Design the seat between a column and the cross-shaped foot below it, for a machine that works on the seabed.

- Below: a cross of 25 mm square tubes, to which this part is welded.
- Above: the column's foot, Ø70, with a central Ø20 pilot that projects 4 mm downward.
- Four M6 cap screws, 16 mm long with Ø10 heads, come from below into the column's foot. They sit on a 54 mm circle, midway between the arms of the cross. The threads above are 12 mm deep.
- The column must come off for service and return to the same place.
- The arm on the column can apply a bending moment of 75 N m.
- Permanent contact with sea water.
- Quantity: 30 a year.

All features are flat outlines, so this is a disc laser cut from stainless 316 sheet.

The thickness is 6 mm. The 4 mm pilot then ends 2 mm clear of the tubes, and a 16 mm screw keeps 10 mm of thread in the column's foot. For strength, 75 N m on one screw across the 54 mm circle is 1.4 kN. Acting 6.6 mm from the tube's side, over a 25 mm width of plate, it gives about 61 MPa.

The disc is Ø90, so it stands 10 mm out all round the column and leaves room for welds along the arms of the cross.

The centre hole is Ø20.4, which locates the pilot with a little play for weld distortion. The four Ø6.6 holes lie at 45° to the cross, where the screw heads clear the tubes by 1.6 mm.

The model, in build123d:

```python
"""Base plate."""

from types import SimpleNamespace as Sizes
from build123d import *

SLIP = 0.1  # a quarter of the pilot's play in the centre hole, on diameter
CLEAR = {2: 2.4, 2.5: 2.9, 3: 3.4, 4: 4.5, 5: 5.3, 6: 6.6, 8: 9}
BASE_PLATE = Sizes(d=90, thick=6, pilot=20, circle=54, screw=6)

with BuildPart() as plate:
    with BuildSketch():
        Circle(BASE_PLATE.d / 2)
        Circle(BASE_PLATE.pilot / 2 + 2 * SLIP, mode=Mode.SUBTRACT)
        with PolarLocations(BASE_PLATE.circle / 2, 4, 45):
            Circle(CLEAR[BASE_PLATE.screw] / 2, mode=Mode.SUBTRACT)
    extrude(amount=BASE_PLATE.thick)

result = plate.part
```
